Players and plates stand on this adjustable shelf inside a sideboard, 25 kg of them spread along it, and it may droop no more than 3 mm over the years. It hangs between two uprights 836 apart and rests on four small ledges that project 14 from them. A hardwood lip, 10 deep, is glued along the front and is made to the shelf's thickness. From the lip's rear face it is 379 to the cabinet's back panel, and mains and signal cords up to 8 thick must pass down behind the shelf. The owner lifts it out by hand to change its height. The room is heated and dry. The yearly number is 800.

Long-term droop settles the material. Plywood with its face grain along the span has about 8,000 N/mm². At 18 thick and 370 deep, 245 N over 822 bends it 1.2 mm, or about 1.8 with half as much again for creep. MDF at 2,800 would start at 3.5. Plywood of 15 would reach about 3.2 with creep, just over the limit, so 18 it is.

The length of 834 leaves 1 at each end, enough to lift the shelf without scraping. The depth of 370 leaves a 9 slot for the cords along the whole back edge, so no notch is needed. It is a plain rectangle, cut from veneered sheet.

The model, in FreeCAD:

```python
"""Shelf."""

import FreeCAD as App
import Part
from FreeCAD import Vector

DEPTH = 450
CASE_W = 1782
END_T = 44
DIVIDER_T = 22
BACK_T = 6
SHELF_T = 18
SHELF_IN = 55
LIP_W, SHELF_PLAY, CORD_ROOM = 10, 1, 9  # cords pass behind the shelves
FRONT, REAR = -DEPTH / 2, DEPTH / 2
BACK_Y = REAR - BACK_T
INNER_W = CASE_W - 2 * END_T
BAY_W = (INNER_W - DIVIDER_T) / 2
SHELF_L, SHELF_Y = BAY_W - 2 * SHELF_PLAY, FRONT + SHELF_IN + LIP_W
SHELF_D = BACK_Y - CORD_ROOM - SHELF_Y

result = Part.makeBox(SHELF_L, SHELF_D, SHELF_T, Vector(-SHELF_L / 2, 0, 0))
Part.show(result)
```
